Roof of a small racing quadcopter's body. It ties the post tops together and carries a camera tray and the video aerial.

All positions are in mm from the rotors' centre, tail toward +x:

- M3 posts at (-85.5, ±14), (87, ±14) and (±40, ±21).
- Four rubber dampers with 6 mm necks, grooved for a 1.5 mm sheet, at (-69.5, ±10.5) and (-39.5, ±10.5).
- Upright plates, 1.5 mm thick, with tabs 1.5 mm high: 8 mm long along x at (±14, ±26.75), and 6 mm long along y at (-80.25, ±7).
- An aerial jack, 6.35 mm thread and 8 mm hexagon, at (92, 0).
- A video plug, 4 x 10 mm, standing up through the roof at (-22.5, 0).
- A channel switch below, set with a pin from above, x 1 to 9, y 19.3.

The tray presses with 2.8 N at full thrust. Used outdoors in dry weather. We build 3,000 a year.

The dampers' grooves settle the thickness: 1.5 mm. Phenolic laminate in that gauge is light and insulating, and a router cuts the outline and every opening in one setting, with no tool to pay for.

The plate is 189 mm long and 68 mm wide at the middle, where it covers the side plates. It tapers toward nose and tail. A rounded ear of 5.8 mm radius carries the aerial jack and leaves 2.5 mm of sheet round its 6.5 mm hole.

Post holes are 3.2 mm and damper holes 6 mm. The tab slots are 1.8 mm wide with round ends, which gives the uprights 0.3 mm of play and needs no sharp corners. A 9 x 19.5 mm window passes the video plug. A slot 40.5 x 2.5 mm at y 19.3 lies over the channel switch. There are also a second window, slanted vents, further slots toward the tail and eight 3 mm spare holes. Cut-out corners have a 1 mm radius.

The model, in CadQuery:

```python
"""Top plate."""

import cadquery as cq

SIDES = (-1, 1)
CORNERS = [(-1, -1), (-1, 1), (1, 1), (1, -1)]
PLATE_T = 1.5
M3_HOLE = 3.2
CORNER_R = 1                        # corners of outline and cut-outs; the tab slots need a cutter of 1.8 mm or less
NOSE_POST_X, TAIL_POST_X, END_POST_Y = -85.5, 87, 14
MID_POST = (40, 21)
END_POSTS = [(x, s * END_POST_Y) for x in (NOSE_POST_X, TAIL_POST_X) for s in SIDES]
MID_POSTS = [(sx * MID_POST[0], sy * MID_POST[1]) for sx, sy in CORNERS]
TOP_OUTLINE = [(-91, 0), (-88, 22), (-30, 34), (30, 34), (90, 22.5), (94, 0)]
VENT_COUNT, VENT_PITCH, VENT_W = 5, 7.2, 3
VENT_FROM, VENT_TO = (-15, 1.5), (-11, 14.5)
WINDOW_XS, WINDOW = (-25, 29), (9, 19.5)
SLOT_Y, STRAP_SLOT, TAIL_SLOT = 19.3, (11, 40.5, 2.5), (64, 30, 3)  # middle, length, width
BRACKET_X, BRACKET_L, BRACKET_Y, BRACKET_W, BRACKET_LEG = 64.5, 33.5, 12.3, 2.8, (4, 7)
SPARE_HOLES, SPARE_D = [(-24, 21.5), (-24, 27.5), (39.5, 27.5), (45.5, 16.7)], 3
ANTENNA_X, ANTENNA_EAR_R, SMA_HOLE = 92, 5.8, 6.5
SIDE_Y = 26.75
SIDE_TAB_X = 14
SIDE_TAB = 8
HOLDER_X = -80.25
HOLDER_TAB_Y = 7
HOLDER_TAB = 6
TAB_PLAY = 0.3
TAB_SLOT_W = PLATE_T + TAB_PLAY
DAMPER_XS, DAMPER_Y = (-69.5, -39.5), 10.5
DAMPERS = [(x, s * DAMPER_Y) for x in DAMPER_XS for s in SIDES]
DAMPER_NECK_D = 6


def closed(half):
    """A whole outline from its half on +y."""
    return half + [(x, -y) for x, y in reversed(half) if y]


def paired(points):
    return [(x, s * y) for x, y in points for s in SIDES]


def tab_slots():
    """The slots for the tabs of the upright plates."""
    return (
        cq.Workplane("XY")
        .rarray(2 * SIDE_TAB_X, 2 * SIDE_Y, 2, 2)
        .slot2D(SIDE_TAB + TAB_SLOT_W, TAB_SLOT_W)
        .extrude(PLATE_T)
        .pushPoints(paired([(HOLDER_X, HOLDER_TAB_Y)]))
        .slot2D(HOLDER_TAB + TAB_SLOT_W, TAB_SLOT_W, 90)
        .extrude(PLATE_T)
    )


plate = (
    cq.Workplane("XY")
    .polyline(closed(TOP_OUTLINE))
    .close()
    .extrude(PLATE_T)
    .moveTo(ANTENNA_X, 0)
    .circle(ANTENNA_EAR_R)
    .extrude(PLATE_T)
    .edges("|Z")
    .filter(lambda e: e.Center().x < ANTENNA_X + 3)
    .fillet(CORNER_R)
)

leg_dx = (BRACKET_L - BRACKET_LEG[0]) / 2
openings = (
    cq.Workplane("XY")
    .moveTo(BRACKET_X, BRACKET_Y - BRACKET_W / 2)
    .rect(BRACKET_L, BRACKET_W)
    .extrude(PLATE_T)
    .pushPoints([(BRACKET_X + s * leg_dx, BRACKET_Y - BRACKET_LEG[1] / 2) for s in SIDES])
    .rect(*BRACKET_LEG)
    .extrude(PLATE_T)
)
(x0, y0), (x1, y1), w = VENT_FROM, VENT_TO, VENT_W / 2
for k in range(VENT_COUNT):
    dx = k * VENT_PITCH
    vent = [(x0 - w + dx, y0), (x0 + w + dx, y0), (x1 + w + dx, y1), (x1 - w + dx, y1)]
    openings = openings.union(cq.Workplane("XY").polyline(vent).close().extrude(PLATE_T))
for x, length, width in (STRAP_SLOT, TAIL_SLOT):
    openings = openings.union(
        cq.Workplane("XY").moveTo(x, SLOT_Y).rect(length, width).extrude(PLATE_T)
    )
openings = (
    openings.mirror("XZ", union=True)
    .union(
        cq.Workplane("XY")
        .pushPoints([(x, 0) for x in WINDOW_XS])
        .rect(*WINDOW)
        .extrude(PLATE_T)
    )
    .edges("|Z")
    .fillet(CORNER_R)
)

plate = cq.Workplane("XY").add(plate.val()).cut(openings).cut(tab_slots())
for places, d in (
    (END_POSTS + MID_POSTS, M3_HOLE),
    (paired(SPARE_HOLES), SPARE_D),
    (DAMPERS, DAMPER_NECK_D),
    ([(ANTENNA_X, 0)], SMA_HOLE),
):
    plate = plate.cut(cq.Workplane("XY").pushPoints(places).circle(d / 2).extrude(PLATE_T))

result = plate
```
